Two folding blades must be joined to the top of a drone's motor.

Datum: the rotor's axis on the motor's top face, z up.

- Motor: M4 threads at (±10, ±18.5) mm. A centring head 15.95 mm across stands 3 mm high.
- Blade pivots: x = ±30 mm. Each root is 8 mm thick and 22 mm across. With its washers the stack takes 10.7 mm.
- Each blade swings 105 degrees either way on a steel bush, 10 mm across and 13.2 mm long. A top plate closes the stack and takes in 1 mm of the bush.
- An M5 bolt runs down through each bush into a lock nut 6.2 mm high, which must fit above the motor.
- Loads: 120 N of lift, 6.4 N m of torque, and 2.2 kN of outward pull from each blade.
- Outdoors, wet. Make 800 a year.

The blades' pull is the main load, and the two pulls oppose each other, so the hub is one straight piece of milled 6061-T6 from pivot to pivot.

Its ears lie from z = 8 to 12 mm. The 8 mm beneath leaves room for the 6.2 mm lock nuts. Each ear has a seat of 9.98 mm, 1.5 mm deep, into which the bush is pressed, so the bush takes the pull and not the bolt's thread. If one ear took all 2.2 kN, the 60 mm² beside the seat would see 37 MPa of plain tension.

A central block, 30 x 26 mm, rises to 22.7 mm. That leaves exactly 10.7 mm above the ears for the blade stack and supports the top plate. With the blades spread, its faces clear their roots by 4 mm.

A 5 mm flange on each side takes the M4 screws low down, where their heads pass under the swinging blades. The 16 mm bore centres on the shaft's head.

The model, in FreeCAD:

```python
"""Propeller hub."""

import FreeCAD as App
import Part
from FreeCAD import Vector

CLEAR = {3: 3.4, 4: 4.5, 5: 5.5, 6: 6.6}  # clearance holes
LEAD_IN = 0.5
SHAFT_HEAD_D = 16
PIVOT_X = 30
ROOT_R = 11
ROOT_T = 8
WASHER_T = 1
WAVE_GAP = 0.7
PIVOT_D = 10
PIVOT_HOLE = 5.3
EAR_SINK = 1.5
EAR_Z = 8
EAR_FROM = 22
HUB_FOOT = 12
HUB_BLOCK = (30, 26)
HUB_FLANGE_W, HUB_FLANGE_T, HUB_SCREW = 47, 5, (10, 18.5)
HUB_H = HUB_FOOT + ROOT_T + 2 * WASHER_T + WAVE_GAP
EAR_SEAT = PIVOT_D - 0.02


def rounded_box(length, width, height, radius):
    """A box centred on the Z axis, with its upright edges rounded."""
    box = Part.makeBox(length, width, height, Vector(-length / 2, -width / 2, 0))
    upright = [e for e in box.Edges if e.BoundBox.ZLength > height / 2]
    return box.makeFillet(radius, upright)


def corners(x, y):
    return [(sx * x, sy * y) for sx in (1, -1) for sy in (1, -1)]


PIVOTS = [(PIVOT_X, 0), (-PIVOT_X, 0)]


def hub_block():
    return rounded_box(*HUB_BLOCK, HUB_H, 4)


def hub_plan():
    x, y = HUB_BLOCK[0] / 2, HUB_BLOCK[1] / 2
    back = Part.makePolygon([
        Vector(PIVOT_X, ROOT_R, 0), Vector(x, y, 0),
        Vector(-x, y, 0), Vector(-PIVOT_X, ROOT_R, 0),
    ])
    front = Part.makePolygon([
        Vector(-PIVOT_X, -ROOT_R, 0), Vector(-x, -y, 0),
        Vector(x, -y, 0), Vector(PIVOT_X, -ROOT_R, 0),
    ])
    right, left = [
        Part.Arc(
            Vector(s * PIVOT_X, ROOT_R, 0),
            Vector(s * (PIVOT_X + ROOT_R), 0, 0),
            Vector(s * PIVOT_X, -ROOT_R, 0),
        ).toShape()
        for s in (1, -1)
    ]
    return Part.Face(Part.Wire(back.Edges + [left] + front.Edges + [right]))


def hub_footprint():
    """The ears, and a flange each side for the screws into the motor."""
    ears = hub_plan().extrude(Vector(0, 0, HUB_FLANGE_T))
    flange = rounded_box(HUB_BLOCK[0], HUB_FLANGE_W, HUB_FLANGE_T, 5)
    foot = ears.fuse(flange).removeSplitter()
    inner = [
        e for e in foot.Edges
        if e.BoundBox.ZLength > HUB_FLANGE_T / 2
        and abs(abs(e.CenterOfMass.x) - HUB_BLOCK[0] / 2) < 0.01
        and abs(abs(e.CenterOfMass.y) - HUB_BLOCK[1] / 2) < 0.01
    ]
    return foot.makeFillet(4.2, inner)


hub = hub_footprint().fuse(hub_plan().extrude(Vector(0, 0, HUB_FOOT))).removeSplitter()
hub = hub.fuse(hub_block()).removeSplitter()

for x in (EAR_FROM, -EAR_FROM - PIVOT_X):
    hub = hub.cut(Part.makeBox(PIVOT_X, HUB_FLANGE_W, EAR_Z, Vector(x, -HUB_FLANGE_W / 2, 0)))

hub = hub.cut(Part.makeCylinder(SHAFT_HEAD_D / 2, HUB_H))
hub = hub.cut(Part.makeCone(SHAFT_HEAD_D / 2 + LEAD_IN, SHAFT_HEAD_D / 2, LEAD_IN))

for x, y in corners(*HUB_SCREW):
    hub = hub.cut(Part.makeCylinder(CLEAR[4] / 2, HUB_H, Vector(x, y, 0)))

for x, y in PIVOTS:
    hub = hub.cut(Part.makeCylinder(PIVOT_HOLE / 2, HUB_H, Vector(x, y, 0)))
    hub = hub.cut(Part.makeCylinder(EAR_SEAT / 2, EAR_SINK, Vector(x, y, HUB_FOOT - EAR_SINK)))

result = hub.removeSplitter()
Part.show(result)
```
